- Drives the hollow input sleeve of a robot's base reducer from a motor standing beside it.
- Pinion: module 2, 30 teeth, 20° pressure angle, 26 wide, from z = −4 to z = 22, axis 150 from the sleeve's. Ratio 4:1.
- Motor: 62 N m peak, 3000 rpm at full speed, both directions.
- Sleeve (datum z = 0 at its end face): outside Ø120, bore Ø86, six M6 threads on Ø103.
- A still cable tube, Ø80, passes through the middle.
- Room: Ø252, from z = −12 to z = 24, filled with grease.
- Quantity: 300 a year.

A 4:1 ratio with the given pinion fixes 120 teeth of module 2, Ø244 over the tips. That leaves 4 mm all round in the room.

At peak the teeth carry 62 / 0.030 = 2070 N. With a face 22 mm wide, bending is 2070 / (22 × 2 × 0.45) = 105 MPa. The load reverses at every swing, so I choose 16MnCr5, turned, hobbed and case-hardened.

A ground pilot, 3 mm deep, centres the gear on the sleeve's outside, so the screws only clamp. Six M6 of class 12.9, at about 16 kN each, hold 6 × 16,000 × 0.12 × 0.0515 = 590 N m, against 248.

A Ø200 recess leaves a 10 mm web under the screw heads and sinks them into the gear. The Ø86 bore clears the cable tube by 3 mm.

The model, in build123d:

```python
"""A1 centre gear."""

import math
from typing import NamedTuple
from build123d import *

PITCH = {3: 0.5, 4: 0.7, 5: 0.8, 6: 1, 8: 1.25, 10: 1.5, 12: 1.75, 16: 2, 20: 2.5}
CLEAR = {3: 3.4, 4: 4.5, 5: 5.5, 6: 6.6, 8: 9, 10: 11, 12: 13.5, 16: 17.5, 20: 22}
PLAY = 0.04


class Holes(NamedTuple):
    """Holes of one size; each place has its z pointing out of the work."""
    places: list
    d: float
    depth: float
    kind: str = "drill"     # drill, tap, ream or sink (for an ISO 10642 head)
    fine: float = 0         # pitch of a fine thread

    @property
    def pitch(self):
        return self.fine or PITCH[self.d]


class Seat(NamedTuple):
    """A stepped bore below a plane: (diameter, depth, lead-in) for each step."""
    plane: Plane
    steps: list


class Reducer(NamedTuple):
    """Two-stage cycloidal unit; z = 0 is the seat of the case's flange, the carrier's face looks to +z."""
    flange: tuple       # diameter, height
    spigot: tuple       # diameter, length
    neck: tuple         # diameter, top
    carrier: tuple      # diameter, top
    race: float         # section of the main bearings
    case_screws: tuple  # count, size, pitch circle
    carrier_screws: tuple   # angles, size, pitch circle
    input: float        # diameter of the input gear or sleeve
    dowel: tuple        # in the carrier's face: angle, pitch circle
    ways: tuple = ()    # three openings that let grease through the carrier: diameter, pitch circle


WAIST = Reducer((424, 20), (360, 54), (356, 32), (324, 40), 7, (16, 12, 392),
                ((0, 22.5, 45, 67.5, 90, 140, 162.5, 185, 207.5, 230, 310, 335), 16, 284), 120, (347.5, 284))
ROLL = Reducer((228, 16), (196, 50), (194, 24), (172, 30), 8, (16, 8, 212), (range(15, 360, 30), 10, 124), 56, (180, 124))
WAIST_GEARS = (2, 30, 120)              # module, pinion, wheel
ROLL_GEARS = (1.5, 24, 66)
BACKLASH = 0.15


def sin(a):
    return math.sin(math.radians(a))


def cos(a):
    return math.cos(math.radians(a))


def facing(way, x=0, y=0, z=0, x_dir=None):
    """A plane through a point that looks along an axis: "+X", "-Y" and so on."""
    z_dir = [(1 if way[0] == "+" else -1) * (way[1] == a) for a in "XYZ"]
    return Plane((x, y, z), x_dir=x_dir or ((0, 1, 0) if way[1] == "X" else (1, 0, 0)), z_dir=z_dir)


def polar(plane, pcd, angles):
    return [plane.location * Rot(0, 0, a) * Pos(pcd / 2, 0, 0) for a in angles]


def ring(plane, count, pcd):
    return polar(plane, pcd, [360 * (k + 0.5) / count for k in range(count)])


def profile(points, plane=Plane.XY):
    """A face through (u, v) corners; a third number rounds that corner."""
    area = sum(a[0] * b[1] - a[1] * b[0] for a, b in zip(points, [*points[1:], points[0]]))
    face = Face(Wire.make_polygon([p[:2] for p in points][::1 if area > 0 else -1]))
    for u, v, *radius in points:
        if radius:
            face = face.fillet_2d(radius[0], [min(face.vertices(), key=lambda c: math.hypot(c.X - u, c.Y - v))])
    return plane * face


def turned(points, plane=Plane.XY):
    """The solid that a profile of (radius, z) sweeps about the plane's normal."""
    return plane * Solid.revolve(profile(points, Plane.XZ), 360, Axis.Z)


def hole_shape(h):
    """What the drill, and the tap or countersink after it, leave."""
    r, depth, mouth = h.d / 2, h.depth, [(h.d / 2, 0)]
    if h.kind == "tap":
        r, depth = (h.d - h.pitch) / 2, h.depth + 3 * h.pitch
        mouth += [(h.d / 2, -h.depth), (r, -h.depth)]
    if h.kind == "sink":
        r = CLEAR[h.d] / 2
        mouth = [(1.12 * h.d, 0), (r, r - 1.12 * h.d)]
    return turned([(0, 0), *mouth, (r, -depth), (0, -depth - 0.6 * r)])


def drill(*sets):
    for h in sets:
        shape = hole_shape(h)
        add([shape.moved(p) for p in h.places], mode=Mode.SUBTRACT)


def seat_shape(seat):
    points, top = [(0, 0)], 0
    for d, depth, lead in seat.steps:
        points += [(d / 2 + lead, -top), (d / 2, -top - lead)] if lead else [(d / 2, -top)]
        points.append((d / 2, -depth))
        top = depth
    return turned([*points, (0, -top)], seat.plane)


def bore(*seats):
    for seat in seats:
        add(seat_shape(seat), mode=Mode.SUBTRACT)


SLEEVES = {"waist": (WAIST, 86, WAIST.carrier[1] + 12, 103, 6), "roll": (ROLL, 38, -ROLL.spigot[1] - 6, 47, 4)}    # reducer, bore, face, pitch circle, screws


def gear_outline(module, teeth, plane, phase=0):
    """Involute spur teeth, 20 degrees, with a tooth on +x when phase is 0."""
    pitch = module * teeth / 2
    base, tip, root = pitch * cos(20), pitch + module, pitch - 1.25 * module

    def half(radius):
        roll = math.acos(min(base / radius, 1))
        return math.degrees((math.pi * module - BACKLASH) / 4 / pitch + math.tan(math.radians(20)) - math.radians(20) - math.tan(roll) + roll)

    def at(radius, angle):
        return Vector(radius * cos(angle), radius * sin(angle))
    start = max(base, root)
    radii, edges = (start, (start + tip) / 2, tip), []
    for k in range(teeth):
        a, b = phase + 360 * k / teeth, phase + 360 * (k + 1) / teeth
        rise, fall = [at(q, a - half(q)) for q in radii], [at(q, a + half(q)) for q in radii[::-1]]
        gap = [fall[-1], *([at(root, a + half(start)), at(root, b - half(start))] if root < base else []), at(start, b - half(start))]
        edges += [Edge.make_three_point_arc(*rise), Edge.make_three_point_arc(rise[-1], at(tip, a), fall[0]), Edge.make_three_point_arc(*fall)]
        edges += [Edge.make_line(u, v) for u, v in zip(gap, gap[1:])]
    return plane * Face(Wire(edges))


WHEELS = {"waist": (WAIST_GEARS, 22, 10, 200), "roll": (ROLL_GEARS, 16, 8, 76)}
WHEEL_PILOT = 3


def wheel_holes(name):
    _, _, _, pcd, size = SLEEVES[name]
    return [Holes(ring(Plane.XY.offset(WHEELS[name][2]), 6, pcd), CLEAR[size], WHEELS[name][2] + WHEEL_PILOT)]


def at(place, z=0):
    return Plane(place * Pos(0, 0, z))


name = "waist"

((module, _, teeth), width, web, recess), inside = WHEELS[name], SLEEVES[name][1]
with BuildPart() as p:
    extrude(gear_outline(module, teeth, Plane.XY.offset(-WHEEL_PILOT)), width)
    bore(Seat(facing("-Z", z=-WHEEL_PILOT), [(SLEEVES[name][0].input + PLAY, WHEEL_PILOT, 0.5), (inside, width, 0)]),
         Seat(Plane.XY.offset(width - WHEEL_PILOT), [(recess, width - WHEEL_PILOT - web, 0)]))
    drill(*wheel_holes(name))

result = p.part
```
